All the devices in a small combiner box hang on this rail, and any make with an IEC 60715 foot for the 35 × 7.5 mm rail must fit. It is fixed to two plastic bosses at 72 mm either side of its centre, each with a pilot for a 4.2 mm screw, and the free length for it inside the box is 166 mm. The row of devices takes 130 mm. One device earths the rail through a spring that rubs on its lip. A hand or screwdriver pushes the row toward the wall with up to 100 N. Yearly need: 20,000.

The standard settles the section: a hat 35 mm wide and 7.5 mm high in 1 mm sheet, with a 27 mm trough. What remains is material, length and holes.

Steel is stiff and cheap, and with zinc plating it still gives the earth spring a conducting surface. The rail is punched and roll formed from DC01 coil, the usual way to make a long constant section in quantity, then plated so that the cut edges are covered too.

It is 165 mm long, which fits the gap and leaves spare length beside the row. The two holes are 5.3 mm, so the 4.2 mm screws still meet the pilots when the moulded bosses shrink a little more or less.

Pushed midway between the bosses, it sees 100 × 144 / 4 = 3600 N·mm. On a section modulus of about 66 mm³, with the bends counted, that is 55 MPa.

CAD program (OpenSCAD, mm):

```openscad
// Rail.

$fn = 96;

SIDES = [1, -1];
RAIL_W = 35;
RAIL_H = 7.5;
RAIL_T = 1;
RAIL_TROUGH = 27;
RAIL_R = 0.8;
RAIL_L = 165;
RAIL_SCREW_X = 72;
RAIL_HOLE = 5.3;
eps = 0.01;

function arc(c, r, from, to, n = $fn / 4) =
    [for (i = [0 : n]) let (a = from + (to - from) * i / n) c + r * [cos(a), sin(a)]];

module half_hat() {
    web = RAIL_TROUGH / 2;
    lip = RAIL_H - RAIL_T;
    outer_r = RAIL_R + RAIL_T;
    // each bend has one centre for its inner and outer radius
    foot = [web - outer_r, outer_r];
    shoulder = [web + RAIL_R, lip - RAIL_R];
    polygon(concat(
        [[0, 0]],
        arc(foot, outer_r, -90, 0),
        arc(shoulder, RAIL_R, 180, 90),
        [[RAIL_W / 2, lip], [RAIL_W / 2, RAIL_H]],
        arc(shoulder, outer_r, 90, 180),
        arc(foot, RAIL_R, 0, -90),
        [[0, RAIL_T]]
    ));
}

module hat() {
    half_hat();
    mirror([1, 0]) half_hat();
}

module rail() {
    difference() {
        rotate([90, 0, 90])
            linear_extrude(RAIL_L, center = true)
                hat();
        for (i = SIDES)
            translate([i * RAIL_SCREW_X, 0, -eps])
                cylinder(d = RAIL_HOLE, h = RAIL_T + 2 * eps);
    }
}

rail();
```
